On the back of a robot's elbow, a window gives access to a drive belt and its motor plate for checking and tensioning. This part closes the window.

- Window: 58 x 102 mm, corner radius 10, in a flat machined aluminium plate.
- Four M4 threads in that plate, on a 66 x 110 mm pattern centred on the window, 9 mm deep.
- A 1 mm rubber gasket lies between; the part must press it all round.
- It must keep out grinding dust and shed weld spatter.
- No load but the screws and an occasional knock.
- It comes off at each belt check, with a hand key.
- Yearly need: 400.

Spatter rules out plastic, and nothing here needs a formed shape, so it is a flat 2 mm plate of mild steel, laser-cut and painted.

The size follows from the window: 10 mm of overlap on every side gives 78 x 122 mm, a continuous band to press the gasket. The holes then lie 6 mm from the edges, and the corners are rounded to 6 mm about the same centres. They are 4.5 mm, plain, for button-head screws that stand little above the surface.

The longest span between screws is 110 mm. At 2 mm the plate is stiff enough not to be bent when someone prises it off a stuck gasket, but not stiff enough to press solid rubber over that length. To squeeze the 10 mm band by a fifth, 0.2 mm, takes at least 8 N per mm of side, and under that load half the plate's width, 39 mm, would bow by about 2.8 mm. Solid rubber would therefore lie loose midway along the long sides, where dust could get in.

So the gasket's designer is asked for soft closed-cell foam in place of the 1 mm rubber, with the same outline and holes, 3 mm thick and squeezed to 2 mm. That takes about 0.5 N per mm, under which the plate bows by less than 0.2 mm of the 1 mm squeeze, and so presses all round. The plate can then stay flat and 2 mm thick, and an M4 x 10 screw, less 2 mm of plate and 2 mm of foam, reaches 6 mm into its 9 mm thread. The gasket must be changed before the hatch is made: with the 1 mm rubber, the need to press it all round is not met.

CAD program (OpenSCAD, mm):

```openscad
// Belt hatch. The window's centre is at x = 89, y = 173; the outer face is at z = 0, and the gasket's side at z = 2.

$fn = 96;

CLEAR_4 = 4.5;  // clearance hole for an M4 screw
HATCH_T = 2;
BELT_WINDOW = [60, 118, 122, 224];  // the window: from x, to x, from y, to y
BELT_HATCH_RIM = 10;                // the overlap round it
CORNER_R = 6;
SCREW_INSET = 6;
eps = 0.01;

BELT_HATCH = [
    BELT_WINDOW[0] - BELT_HATCH_RIM,
    BELT_WINDOW[1] + BELT_HATCH_RIM,
    BELT_WINDOW[2] - BELT_HATCH_RIM,
    BELT_WINDOW[3] + BELT_HATCH_RIM
];
BELT_HATCH_SCREWS = [
    for (x = [BELT_HATCH[0] + SCREW_INSET, BELT_HATCH[1] - SCREW_INSET],
         y = [BELT_HATCH[2] + SCREW_INSET, BELT_HATCH[3] - SCREW_INSET])
        [x, y]
];

module oblong(x0, x1, y0, y1, r) {
    translate([x0 + r, y0 + r])
        offset(r)
            square([x1 - x0 - 2 * r, y1 - y0 - 2 * r]);
}

difference() {
    linear_extrude(HATCH_T)
        oblong(BELT_HATCH[0], BELT_HATCH[1], BELT_HATCH[2], BELT_HATCH[3], CORNER_R);

    for (p = BELT_HATCH_SCREWS)
        translate([p[0], p[1], -eps])
            cylinder(d = CLEAR_4, h = HATCH_T + 2 * eps);
}
```
